Keeps a pocket drone's propeller off walls, and comes off by hand for folding. Datum: motor axis, z from the ground; angles from the outboard direction; mm.
- Pod: round seat 8.1 across, below a shoulder at z 8.6. The guard goes on from below.
- On the seat: two V keys, 3.6 wide and 1.4 deep, hanging from the shoulder at ±120°; two pips at ±90°, 1.6 wide, standing out 0.15, upper ends at z 4.55, sloping out from there to full height at z 4.15; a lead duct at 180°, 3.7 wide, reaching 5.55 from the axis.
- Propeller: 45 across, tips at z 24.6.
- The outboard side needs cover; the body lies inboard.
- Stay within radius 36 and below z 32.
- One guard may have to stop 36 g at 0.5 m/s.
- Removal about 10 N.
- 400,000 yearly.

Stopping 36 g at 0.5 m/s means absorbing 4.5 mJ, so the guard has to bend rather than stand rigid. A flat bow, 29.4 mm in inner radius, covers 92° outboard. Two struts at ±37° carry it and pass below the propeller before they rise. They taper in depth from 2.0 mm at the collar to 1.4 mm at the bow, because the bending is greatest at the root.

At an estimated 0.35 N/mm the bow moves 5.1 mm. The struts are about 5 mm from the blade tips, so this needs a test.

The collar has 0.04 mm of play a side. Notches fit the V keys and set the bow straight, and a bulge passes round the duct. Two grooves lead the pips down to a 1 mm land, which snaps over them. ABS is stiff enough for the struts and springy enough for that snap. It is moulded in one piece.

CAD program (CadQuery, mm):

```python
"""Guard."""

import math
import cadquery as cq

CORE_DRAFT = 0.6
EASE = 0.2  # chamfer round the bow's top face
SEAT_R, SEAT_Z0, SEAT_Z1 = 4.05, 4.4, 8.6  # carries the guard's collar
DUCT_WIDTH = 3.6
DUCT_REACH = 5.55
KEY_ANGLE, KEY_WIDTH, KEY_DEPTH = 120, 3.6, 1.4
PIP = 0.15
PIP_WIDTH = 1.6
PIP_LAND = 1
SLIP = 0.06
COLLAR_PLAY = 0.08
COLLAR_R, FLANGE_R, FLANGE_T, COLLAR_WALL = 5.15, 5.55, 1.1, 1.05
STRUT_ANGLE, STRUT_WIDTH, STRUT_FLAT, STRUT_BEND_R = 37, 1.7, 1.2, 8
STRUT_DEPTH = (2.0, 1.8, 1.4)  # at the root, the knee and the bow
BOW_R, BOW_ANGLE, BOW_MID, BOW_END, BOW_Z, BOW_T = 29.4, 46, 3.0, 1.35, 26.9, 1.2
STRUT_PATH = [(4.5, 7.5), (23.5, 12.6), (BOW_R - 0.1, BOW_Z)]  # radius and height


def polar(radius, angle):
    return radius * math.cos(math.radians(angle)), radius * math.sin(math.radians(angle))


def level(z):
    return cq.Workplane("XY", origin=(0, 0, z))


def turned(profile):
    """A body of revolution about the Z axis, from (radius, height) corners."""
    return cq.Workplane("XZ").polyline(profile).close().revolve(360, (0, 0, 0), (0, 1, 0))


def drafted(outline, x, z0, z1, angle=CORE_DRAFT):
    """An outline (its width along Y first) centred on x at z0, drawn down to z1 and narrowing by its draft."""
    return cq.Workplane("YX", origin=(x, 0, z0)).placeSketch(outline).extrude(z0 - z1, taper=angle)


def rib(x, length, width, z0, z1):
    """A rib or pocket that narrows from z0 down to z1."""
    return drafted(cq.Sketch().rect(width, length), x, z0, z1)


def keys(gap=0):
    """The two V keys that set the guard straight."""
    key = (
        cq.Workplane("YZ")
        .workplane(offset=SEAT_R - 0.6)
        .polyline([(-KEY_WIDTH / 2 - gap, SEAT_Z1), (0, SEAT_Z1 - KEY_DEPTH - gap), (KEY_WIDTH / 2 + gap, SEAT_Z1)])
        .close()
        .extrude(2.6)
    )
    return key.rotate((0, 0, 0), (0, 0, 1), KEY_ANGLE).union(key.rotate((0, 0, 0), (0, 0, 1), -KEY_ANGLE))


def strut_section(point, along, depth):
    """The strut's six-sided section, square to its centre line."""
    plane = cq.Plane(origin=point, xDir=(0, 1, 0), normal=along)
    half = [(STRUT_FLAT / 2, -depth / 2), (STRUT_WIDTH / 2, 0), (STRUT_FLAT / 2, depth / 2)]
    corners = half + [(-x, -y) for x, y in half]
    return cq.Wire.makePolygon([plane.toWorldCoords(corner) for corner in corners], close=True)


def collar_rooms():
    bore, land = SEAT_R + COLLAR_PLAY / 2, SEAT_Z0 + PIP_LAND
    groove = SEAT_R + PIP + SLIP
    grooves = turned(
        [(0, land), (bore, land), (groove, land + 0.8), (groove, SEAT_Z1), (0, SEAT_Z1)]
    ).intersect(rib(0, PIP_WIDTH + 0.4, 20, SEAT_Z1, SEAT_Z0))
    return [
        turned([(0, SEAT_Z0), (bore, SEAT_Z0), (bore, SEAT_Z1 - 0.3), (bore + 0.3, SEAT_Z1), (0, SEAT_Z1)]),
        rib(-DUCT_REACH / 2 - 0.1, DUCT_REACH, DUCT_WIDTH + 0.3, SEAT_Z1, SEAT_Z0),
        keys(0.08),
        grooves,
    ]


# The struts' centre line lies in the plane XZ; it runs on through the bow.
root, knee, top = [cq.Vector(radius, 0, height) for radius, height in STRUT_PATH]
root_depth, knee_depth, top_depth = STRUT_DEPTH
lower, upper = (knee - root).normalized(), (top - knee).normalized()
bend = lower.getAngle(upper)
setback = STRUT_BEND_R * math.tan(bend / 2)
bend_start, bend_end = knee - lower * setback, knee + upper * setback
bend_centre = bend_start + cq.Vector(-lower.z, 0, lower.x) * STRUT_BEND_R

lower_leg = cq.Solid.makeLoft(
    [strut_section(root, lower, root_depth), strut_section(bend_start, lower, knee_depth)], True
)
elbow = cq.Solid.revolve(
    strut_section(bend_start, lower, knee_depth),
    [],
    math.degrees(bend),
    bend_centre,
    bend_centre - cq.Vector(0, 1, 0),
)
upper_leg = cq.Solid.makeLoft(
    [strut_section(bend_end, upper, knee_depth), strut_section(top + upper * 2.5, upper, top_depth)], True
)
strut = (
    cq.Workplane(obj=lower_leg)
    .union(cq.Workplane(obj=elbow))
    .union(cq.Workplane(obj=upper_leg))
    .cut(level(BOW_Z + BOW_T - 0.35).box(100, 100, 10, centered=(True, True, False)))
)

bow = (
    level(BOW_Z)
    .moveTo(*polar(BOW_R, -BOW_ANGLE))
    .threePointArc((BOW_R, 0), polar(BOW_R, BOW_ANGLE))
    .lineTo(*polar(BOW_R + BOW_END, BOW_ANGLE))
    .threePointArc((BOW_R + BOW_MID, 0), polar(BOW_R + BOW_END, -BOW_ANGLE))
    .close()
    .extrude(BOW_T)
    .edges("|Z")
    .fillet(0.6)
    .faces(">Z")
    .edges()
    .chamfer(EASE)
)

collar = turned([(0, SEAT_Z0), (COLLAR_R - 0.15, SEAT_Z0), (COLLAR_R, SEAT_Z1), (0, SEAT_Z1)])
flange = (
    level(SEAT_Z1)
    .moveTo(0, -FLANGE_R)
    .threePointArc((FLANGE_R, 0), (0, FLANGE_R))
    .close()
    .extrude(-FLANGE_T)
)

# passes round the lead duct
bulge_length = DUCT_REACH + COLLAR_WALL - 1.9
bulge = drafted(
    cq.Sketch().rect(DUCT_WIDTH + 0.3 + 2 * COLLAR_WALL, bulge_length).vertices().fillet(0.9),
    -2 - bulge_length / 2,
    SEAT_Z1,
    SEAT_Z0,
)

guard = collar.union(flange).union(bulge)
for way in (1, -1):
    guard = guard.union(strut.rotate((0, 0, 0), (0, 0, 1), way * STRUT_ANGLE))
guard = guard.union(bow)
for room in collar_rooms():
    guard = guard.cut(room)

result = guard
```
